The lower rear of a driverless forklift needs a steel wall that closes the chassis and lets two corner scanners see out. Use x forward of the front axle, y left and z up from the ground, in mm.

- It stands on a floor plate at z 65, whose rear edge is at x −1255, and meets side walls with outer faces at y ±430 at x −1065.
- A plastic cover starts at z 292.
- Scanners 80 mm across and 95 mm high stand on the floor plate at (−1130, ±425). Each must see outward, and at least 35° inward from straight back.
- A charging block sits against the inside. Its nose, 218 x 28 mm, looks out at z 80 on the centre line. Four M8 screws hold it at y ±150, z 121.5 and 234.5.
- A bumper takes the knocks.
- Yearly need: 150.

One bent plate does the work of three walls and two corner joints. It is 15 mm S235, laser cut flat and then bent into a U with 180 mm outside radii. Such a large radius bends easily at this thickness. The bends begin right at the side walls, with 500 mm of flat between them for the charging block. A plate can't be bent right to its end: in a 120 mm die the last 60 mm would stay straight and miss the side wall by about 10 mm. Beside a window cut beforehand it would stay straight too, and the edge, about 10 mm too far out, would narrow the scanner's inward view to about 34°. So the blank must be cut 80 mm longer at each end than the model and without its windows; they are cut out, and the ends trimmed at x −1065, after bending.

Each window takes the first 50° of the bend, from the floor up to z 183. That leaves 23 mm above the scanner. From the scanner's centre the cut edge lies 39° inward from straight back, so the required view is clear. A band 107 mm high runs on above the windows and ties the skirt to the side walls.

The charging slot is 220 x 30 mm, open at the floor, which gives the nose 1 mm all round. The four screw holes are 9 mm.

The model, in CadQuery:

```python
"""Rear skirt."""

import math
import cadquery as cq

SIDES = (-1, 1)
CLEARANCE = {3: 3.4, 4: 4.5, 5: 5.5, 6: 6.6, 8: 9, 10: 11, 12: 13.5, 16: 17.5, 20: 22}
EDGE_BREAK = 0.25  # pieces too large to tumble have their cut edges broken at 45 degrees, with a hand beveller; screw holes are only deburred


def sin(degrees):
    return math.sin(math.radians(degrees))


def cos(degrees):
    return math.cos(math.radians(degrees))


def grid(a, b, at=(0, 0)):
    return [(at[0] + i * a / 2, at[1] + j * b / 2) for i in SIDES for j in SIDES]


BODY_HALF, SIDE_T, REAR_X, CORNER_R = 430, 15, -1245, 180
CORNER_X = REAR_X + CORNER_R
CORNER_Y = BODY_HALF - CORNER_R
FLOOR_Z = 45
FLOOR_T = 20
FLOOR_TOP = FLOOR_Z + FLOOR_T
SKIRT_TOP = 290
WINDOW_TOP = 183
WINDOW_ANGLE = 40
SLOT_W, SLOT_H = 220, 30
COLLECTOR_SCREWS = grid(300, 113, (0, 178))


def on_corner(radius, side, angle=45):
    """The point of a rounded corner at an angle from straight back."""
    return (CORNER_X - radius * cos(angle), side * (CORNER_Y + radius * sin(angle)))


def sharp(edge):
    """Whether an edge is an outside one, neither tangent nor in an inside corner."""
    spot = edge.Center()
    tangent = abs(abs(spot.y) - CORNER_Y) < 0.01
    in_slot = abs(spot.z - FLOOR_TOP - SLOT_H) < 0.01 and abs(abs(spot.y) - SLOT_W / 2) < 0.01
    in_window = edge.geomType() == "LINE" and abs(spot.z - WINDOW_TOP) < 0.01 and spot.x < CORNER_X - 1
    return not (tangent or in_slot or in_window)


INNER_R = CORNER_R - SIDE_T

skirt = (
    cq.Workplane("XY", origin=(0, 0, FLOOR_TOP))
    .moveTo(CORNER_X, -BODY_HALF)
    .threePointArc(on_corner(CORNER_R, -1), (REAR_X, -CORNER_Y))
    .lineTo(REAR_X, CORNER_Y)
    .threePointArc(on_corner(CORNER_R, 1), (CORNER_X, BODY_HALF))
    .lineTo(CORNER_X, BODY_HALF - SIDE_T)
    .threePointArc(on_corner(INNER_R, 1), (REAR_X + SIDE_T, CORNER_Y))
    .lineTo(REAR_X + SIDE_T, -CORNER_Y)
    .threePointArc(on_corner(INNER_R, -1), (CORNER_X, -BODY_HALF + SIDE_T))
    .close()
    .extrude(SKIRT_TOP - FLOOR_TOP)
)

for side in SIDES:
    x, y, reach = CORNER_X, side * CORNER_Y, 2 * CORNER_R
    window = [(x, y), on_corner(reach, side, WINDOW_ANGLE), (x + 10, y + side * reach), (x + 10, y)]
    skirt = skirt.cut(cq.Workplane("XY").polyline(window).close().extrude(WINDOW_TOP))

slot = cq.Workplane("XY", origin=(REAR_X, 0, FLOOR_TOP)).box(4 * SIDE_T, SLOT_W, SLOT_H, centered=(True, True, False))
skirt = skirt.cut(slot)

skirt = skirt.edges().filter(sharp).chamfer(EDGE_BREAK)

screw_holes = (
    cq.Workplane("YZ", origin=(REAR_X, 0, 0))
    .pushPoints(COLLECTOR_SCREWS)
    .circle(CLEARANCE[8] / 2)
    .extrude(SIDE_T)
)
result = skirt.cut(screw_holes)
```
